Four fasteners hold the whole breaker together, and I need one design for all of them. The case is a stack of four glass-filled nylon shells, 54 mm wide in all. At each place a hole runs straight through, 3.1 mm at its tightest. Both outer sides have a counterbore there, 5.4 mm across, with its seat 2 mm below the side, so the seats are 50 mm apart.

In a short circuit the arc's gas pushes the shells apart. That force will only be known from the breaking test. The inner bosses are about 5 mm across, with as little as 0.7 mm of plastic round the hole, so fitting must not burst them. The joint is never opened again.

Other devices stand against both sides, so the ends must stay inside the counterbores. Dry indoor boards. We need 800,000 a year.

This is a permanent joint through 50 mm of plastic with thin bosses, so the closing force matters as much as the strength. I use a tube, 3 mm outside with a 0.4 mm wall, sawn to length and rolled over at both ends once it is in the stack. Its section is π/4 x (3² - 2.2²) = 3.3 mm². A solid 3 mm rivet would have 7.1 mm² to upset, and would press much harder on the bosses.

Brass C260 does not rust, and annealed it is soft enough to roll without splitting. The flare stretches the tube's end from 3 to 4.4 mm across, or 47%, so the tube must be ordered annealed; hard-drawn tube would split.

Each end is flared to 4.4 mm. Over the 3.1 mm hole that gives π/4 x (4.4² - 3.1²) = 7.7 mm² of seat. The flare is 0.4 mm thick, so it lies 1.6 mm below the side of the case, and the 5.4 mm counterbore leaves 0.5 mm round it for the tool.

CAD program (FreeCAD, mm):

```python
"""Rivet."""

import FreeCAD as App
import Part
from FreeCAD import Vector

PITCH = 27
RIVET_D = 3
RIVET_WALL = 0.4
FLARE_D = 4.4
BORE_DEPTH = 2


def end_edges(shape, radius, height):
    """The circles of one radius on the two end faces."""
    return [
        e for e in shape.Edges
        if isinstance(e.Curve, Part.Circle)
        and abs(e.Curve.Radius - radius) < 1e-4
        and abs(abs(e.Curve.Center.z) - height) < 1e-4
    ]


RIVET_GRIP = 2 * (PITCH - BORE_DEPTH)

bore, half = RIVET_D / 2 - RIVET_WALL, RIVET_GRIP / 2
top = half + RIVET_WALL

shank = Part.makeCylinder(RIVET_D / 2, RIVET_GRIP, Vector(0, 0, -half))
flares = [Part.makeCylinder(FLARE_D / 2, RIVET_WALL, Vector(0, 0, z)) for z in (-top, half)]
rivet = shank.multiFuse(flares).removeSplitter()
rivet = rivet.cut(Part.makeCylinder(bore, 2 * top + 2, Vector(0, 0, -top - 1)))

rivet = rivet.makeFillet(0.2, end_edges(rivet, FLARE_D / 2, top))
rivet = rivet.makeFillet(0.3, end_edges(rivet, bore, top))

result = rivet
Part.show(result)
```
